A motor driver's power board must pass its heat into an aluminium plate without touching it electrically; its underside carries up to 48 V. Design the layer between them.

The board is 43 mm across. Three bosses on the plate, 5.5 mm in diameter, hold it 0.4 mm above the plate's flat face. Taking angles about the common centre, the bosses stand at radius 17.5 mm, at 60, 180 and 300°. Three motor pins, 1.5 mm thick, pass through at radius 19.2 mm, at -22, 0 and 22°. Board and plate share a slot for a sensor lead, 5 mm wide and open to the rim, with its round end centred at radius 19 mm, 140°.

The space is dry and sealed. Quantity is 300 a year.

The layer has to fill small unevenness, conduct heat and insulate, so it is filled silicone sheet. At 0.5 mm free thickness in a 0.4 mm gap it is squeezed by a fifth. That keeps it in contact over the whole face, while the bosses take the screws' clamping force.

The disc is 43 mm across, the same as the board, so the underside is covered out to its edge. Holes of 6 mm clear the 5.5 mm bosses; if silicone were caught on top of a boss, the board would sit high. Inside these holes the sheet insulates nothing, and the bosses are bare aluminium that touches the board. The board's underside must therefore be free of copper in a 7 mm circle about each boss, which leaves 0.75 mm all round it. The pins get 2 mm holes, and the slot matches its neighbours'.

Laser cutting needs no die, which suits 300 flat pieces a year.

The part in OpenSCAD (millimetres):

```openscad
// Thermal pad.

$fn = 96;

M25_CLEAR = 2.7;
BOARD_D = 43;
PAD_T = 0.5;
PAD_STOP_D = 5.5;
PILLAR_R = 17.5;
PILLAR_ANGLES = [60, 180, 300];
PHASE_R = 19.2;
PHASE_ANGLES = [-22, 0, 22];
HALL_LEAD_R = 19;
HALL_LEAD_ANGLE = 140;
HALL_LEAD_WAY = 5;

PHASE_HOLE_D = 2;
PAD_HOLE_D = PAD_STOP_D + 0.5;

module polar(radius, degrees) {
    rotate(degrees) translate([radius, 0]) children();
}

// The sketch of a slot that runs out to the rim from a round end on this radius.
module notch(radius, degrees, width) {
    hull()
        for (r = [radius, radius + 10])
            polar(r, degrees) circle(d = width);
}

// The outline that pad and power board share: three round holes at the bosses and a notch for the sensor lead.
module round_blank(diameter, hole_d = M25_CLEAR) {
    difference() {
        circle(d = diameter, $fn = 192);
        notch(HALL_LEAD_R, HALL_LEAD_ANGLE, HALL_LEAD_WAY);
        for (a = PILLAR_ANGLES)
            polar(PILLAR_R, a) circle(d = hole_d);
    }
}

module pad() {
    linear_extrude(PAD_T)
        difference() {
            round_blank(BOARD_D, PAD_HOLE_D);
            for (a = PHASE_ANGLES)
                polar(PHASE_R, a) circle(d = PHASE_HOLE_D);
        }
}

pad();
```
